The dirt basket of a pool cleaner needs a lid that its owner lifts it out by and then takes off with two thumbs. Filled with wet leaves the basket weighs up to 30 N. It may go into the robot either way round.

Zero is the basket's rim, 226.8 × 86.8 mm inside and 230.8 × 90.8 mm outside. The loose filter panels end 10.4 mm below it and must not float up. At the middle of each short side stands a springy clip, 20 mm wide. It is 1.6 mm thick with its outer face at ±119.8 mm, and its 0.9 mm barb faces outward, with the underside at 2.1 mm. Thumbs press the clips inward.

The robot's shut cover passes about 18 mm above the rim and should keep the basket down. Sideways there is 270 mm. Chlorinated water, some sun, 20,000 a year.

PP is tough and light and doesn't mind chlorine, and the lid comes out of a two-part mould without slides.

A 2 mm plate covers the rim with 1 mm to spare all round. Under it a hollow spigot reaches 10 mm down, with 0.25 mm of play a side. It centres the lid and stops 0.4 mm above the filter panels, so they can't rise.

Two ears widen the plate to 250 mm. Each has a slot of 3.4 × 21 mm whose outer edge stands at 119.9 mm, so the barb laps it by 0.8 mm. Inward the clip has 1.7 mm to move, enough to free it.

The grip is an upright rib 90 mm long and 16 mm high, with a 32 mm cross rib at each end that keeps it from folding. Its top stands 18 mm above the rim, just under the shut cover. Everything is symmetrical, so the lid fits both ways.

CAD program (build123d, mm):

```python
"""Basket lid. z = 0 lies on the basket's rim. The spigot keeps the filter panels down, and the basket's clips snap through the ears."""

import math
from build123d import *

DRAFT = math.tan(math.radians(0.6))
SIDES = (-1, 1)
PAD_Z = 19
DECK_Z = 157
BASKET_W = 226
BASKET_L = 86
BASKET_H = DECK_Z + 0.5 - PAD_Z
BASKET_WALL = 2
BASKET_TAPER = 1
BASKET_R = 6
LID_SPIGOT, LID_EAR, GRIP_W, GRIP_H = 10, (250, 34), 90, 16
CLIP_X = 119.8
CLIP_W = 20
CLIP_T = 1.6
CLIP_BARB = 0.8


def hull(rows, ruled=False):
    """A body lofted through rounded rectangles."""
    with BuildPart() as body:
        for z, half, front, rear, radius in rows:
            with BuildSketch(Plane.XY.offset(z)):
                with Locations((0, (front + rear) / 2)):
                    RectangleRounded(2 * half, rear - front, radius)
        loft(ruled=ruled)
    return body.part


def block(w, l, r, root, tip, slope=DRAFT):
    """A rounded block, w by l at the height root, that narrows toward the height tip."""
    less = slope * abs(tip - root)
    return hull([(root, w / 2, -l / 2, l / 2, r), (tip, w / 2 - less, less - l / 2, l / 2 - less, r - less)], ruled=True)


def rib(length, thick, root, tip, mode=Mode.ADD, turn=0):
    """A drafted rib along x, thick at the height tip."""
    more = DRAFT * abs(tip - root)
    with Locations(Location((0, 0, (root + tip) / 2), (0, 0, turn)) * Rotation(90 if tip > root else -90, 0, 0)):
        Wedge(length + 2 * more, abs(tip - root), thick + 2 * more, more, more, length + more, thick + more, mode=mode)


grow = 2 * BASKET_H * math.tan(math.radians(BASKET_TAPER))
spigot, slot = grow - 2 * BASKET_WALL - 0.5, CLIP_T + CLIP_BARB + 1
with BuildPart() as lid:
    add(block(BASKET_W + spigot, BASKET_L + spigot, BASKET_R + 0.5, 0, -LID_SPIGOT, 2 * DRAFT))
    add(block(BASKET_W + spigot - 4.4, BASKET_L + spigot - 4.4, BASKET_R - 1.7, 0, -LID_SPIGOT, -DRAFT), mode=Mode.SUBTRACT)
    with BuildSketch():
        RectangleRounded(BASKET_W + grow + 2, BASKET_L + grow + 2, BASKET_R + 3)
        RectangleRounded(*LID_EAR, 4)
        with Locations(*[(s * (CLIP_X + 0.1 - slot / 2), 0) for s in SIDES]):
            Rectangle(slot, CLIP_W + 1, mode=Mode.SUBTRACT)
    extrude(amount=BASKET_WALL)
    rib(GRIP_W, 1.8, BASKET_WALL, BASKET_WALL + GRIP_H)  # the shut cover holds the basket down by this grip
    with Locations(*[(s * GRIP_W / 2, 0) for s in SIDES]):
        rib(2 * GRIP_H, 1.5, BASKET_WALL, BASKET_WALL + GRIP_H, turn=90)

result = lid.part
```
